An outboard drive is tilted up by hand, by a grip bar behind its plastic head. Two side frames join that bar to the head; design the frame. Eighty a year.

Datum is the foot of the head on the leg's axis, x forward, z up. The head's side is flat. It takes three 3.5 mm tapping screws, at (−44, 93), (82, 93) and (20, 6). The bar is 16 in diameter, lies across the boat at (−157, 84) and has an M5 thread in its end. In the frame's own plane a tilting arm begins 3 mm below the datum, so stay above it.

Raising the leg takes about 160 N at the bar. Allow 200 N on one frame, for a pull at one end. Salt spray and bare hands.

The pull acts 113 mm behind the nearest screw, so the frame is a flat bracket loaded in its own plane, where even thin plate is stiff. Laser-cut 5 mm 5052-H32 needs no bends and stands up to salt spray.

The outline follows the three screws and runs out to the grip as a triangle. A window there leaves two strips about 12 mm wide, one along the top and one sloping down to the foot. They carry the pull mainly as tension and compression. A second, large window over the head's side saves weight where little force flows.

The lower edge lies at z 0, 3 mm above the tilting arm. Outer corners are rounded by 4 to 8 mm for the hands. The laser leaves the edges of outline and windows sharp on both faces, and with rounded corners alone they would still cut a bare hand. So the frames are tumbled after cutting, until every edge is broken by about 0.3 mm; the model draws the edges square. The screw holes are 4 mm, and the bar's is 5.5 for its M5 screw.

The model, in CadQuery:

```python
"""Head frame, laid flat: x forward, y up (the brief's z), thickness along z."""

import cadquery as cq

CLEAR = {3: 3.4, 4: 4.5, 5: 5.5, 6: 6.6, 8: 9, 10: 11}
FRAME_T, FRAME_SCREWS, GRIP_AT = 5, [(-44, 93), (82, 93), (20, 6)], (-157, 84)


def outline(corners, radius=0):
    """A plate within corners (x, y) or (x, y, radius)."""
    plate = cq.Workplane("XY").polyline([c[:2] for c in corners]).close().extrude(FRAME_T)
    for x, y, *own in corners:
        if r := own[0] if own else radius:
            corner = cq.selectors.NearestToPointSelector((x, y, FRAME_T / 2))
            plate = plate.edges(corner).fillet(r)
    return plate


# tumbled after cutting, which breaks every edge by about 0.3
frame = (
    outline([(-163, 100, 6), (-172, 74, 8), (-70, 0, 8), (121, 0, 4), (90, 100, 6)])
    .cut(outline([(-48, 86), (79, 86), (102, 13), (-65, 13), (-79, 23)], 3))
    .cut(outline([(-146, 88), (-151, 74), (-91, 31), (-62, 88)], 3))
)
frame = (
    frame.faces(">Z")
    .workplane(origin=(0, 0, 0))
    .pushPoints(FRAME_SCREWS)
    .hole(4)
    .pushPoints([GRIP_AT])
    .hole(CLEAR[5])
)

result = frame
```
